Before a cryopump is cooled, a separate pump empties its vessel through a hose. Design the connection for that hose.
- It stands upright on the vessel's top plate, which is 304 stainless, 10 mm thick, with a 27 mm through hole. The plate's upper face is the datum.
- The hose ends in a KF25 flange to ISO 2861: 40 mm rim, 26.2 mm centring recess, 15° slope behind the rim for the clamp.
- The clamp must close round the rim without touching the plate.
- The neck's wall is 54 mm from the port's axis. From 94 mm above the plate, the cold head's flange comes within 34 mm of that axis.
- The joint to the plate is permanent, leak-tight at 1e-9 mbar, and reached from inside the vessel.
- Atmosphere on a closed port: at most 0.101 MPa × 1,257 mm² = 127 N.
- Quantity: 300 a year.

One end is set by the KF25 standard and the other by a 27 mm hole, so I made the port in one piece, turned from 304 bar. It welds to the 304 plate, and there is no second seam to leak.

The top has the 40 mm rim, 3 mm thick, with the 15° slope behind it and a 26.2 mm recess 2.5 mm deep for the centring ring. This seal face is turned last.

The port stands 22 mm above the plate. That leaves about 17 mm below the slope for the clamp.

The tube is 28 mm outside with a 24 mm bore. Its lower end steps down to a 26.9 mm spigot, so a 0.5 mm shoulder sets the height on the plate. The spigot is 9 mm long and ends 1 mm above the plate's underside, where the weld is made from the vacuum side. The 127 N load is slight even for the spigot's 1.45 mm wall.

The part in build123d (millimetres):

```python
"""Roughing port."""

from math import radians, tan
from build123d import *

KF_D, KF_RIM, KF_RECESS, KF_TUBE, KF_BORE, KF_SPIGOT, KF_H = 40, 3, 26.2, 28, 24, 27, 22  # ISO 2861 KF25
WELD_IN = 9


def rod(d, z0, z1, mode=Mode.ADD):
    with Locations((0, 0, (z0 + z1) / 2)):
        Cylinder(d / 2, abs(z1 - z0), mode=mode)


def bore(d, z0, z1):
    rod(d, z0, z1, Mode.SUBTRACT)


taper = (KF_D - KF_TUBE) / 2 * tan(radians(15))
with BuildPart() as port:
    rod(KF_SPIGOT - 0.1, -WELD_IN, 0)
    rod(KF_TUBE, 0, KF_H)
    rod(KF_D, KF_H - KF_RIM, KF_H)
    with Locations((0, 0, KF_H - KF_RIM - taper / 2)):
        Cone(KF_TUBE / 2, KF_D / 2, taper)
    bore(KF_BORE, -WELD_IN, KF_H)
    bore(KF_RECESS, KF_H - 2.5, KF_H)

result = port.part
```
